Each drive wheel of a small indoor robot rides on a swing arm. This part holds the arm's pivot under the steel base plate.
- The plate's underside is 30 mm above the pivot axis; the floor is 40 mm below the axis. Keep 20 mm clear of the floor.
- Pivot: ISO 7379 shoulder screw, 12 × 40 mm, with an M10 thread that starts 3 mm past the shoulder and ends 16 mm past it.
- On the shoulder run the 32 mm wide arm and two bush flanges, 1 mm thick and 20 mm across, with 0.4 mm total end play.
- A castor sweeps a 44 mm radius about an upright axis 57 mm inboard of the face toward the arm and 45 mm ahead of the pivot.
- Load: about 140 N across the screw at peak drive.
- 100 a year, two per robot.

Arm, flanges and play take 34.4 mm of the 40 mm shoulder. The other 5.6 mm sinks into the lug, so the screw is located by its ground shoulder and not by its thread. That seat sets the end play, so seat and M10 thread are cut in one milling set-up.

The body is a piece of 30 × 20 mm flat bar, 45 mm long, in mild steel because it is welded to the plate. The 30 mm width backs the whole 20 mm bush flange. In 20 mm of thickness the thread engages over 11.4 mm, more than its diameter. The lower end stops 25 mm above the floor, and the nearest corner passes the castor's sweep by more than 3 mm.

Strength is no issue: 140 N at 30 mm is 4.2 N m, and over 3,000 mm³ at the weld that is 1.4 MPa. The arm's middle lies 27 mm to the side of the lug's, which adds at most 140 × 27 / 2,000 mm³ = 1.9 MPa. A 0.5 mm chamfer leads the shoulder in.

CAD program (CadQuery, mm):

```python
"""Pivot lug. Hangs under the base, inboard of the swing arm; z = 0 is the face toward the arm.

The pivot's axis is the z axis, and y points up to the plate. PLATE_Z and PIVOT_Z are heights above the floor; SWING_X is the distance from the robot's middle to the arm's.
"""

import cadquery as cq

PLATE_Z = 70
SWING_X = 130
SWING_T = 32
SWING_IN = SWING_X - SWING_T / 2
PIVOT_Z = 40
PIVOT_D = 12
PIVOT_L = 40
PIVOT_THREAD = 10
LUG_W, LUG_T, LUG_FACE = 30, 20, SWING_IN - 1.2  # flat bar; a bush's flange and half the end play lie between lug and arm
LUG_SEAT = PIVOT_L - 2 * (SWING_X - LUG_FACE)  # the screw's shoulder goes so far into the lug

lug = (
    cq.Workplane("XY")
    .box(LUG_W, PLATE_Z - PIVOT_Z + LUG_W / 2, LUG_T, centered=(True, False, False))
    .translate((0, -LUG_W / 2, -LUG_T))
    .faces(">Z")
    .workplane(origin=(0, 0, 0))
    .cboreHole(PIVOT_THREAD, PIVOT_D, LUG_SEAT)
    .faces(">Z")
    .edges("%CIRCLE")
    .chamfer(0.5)
)

result = lug
```
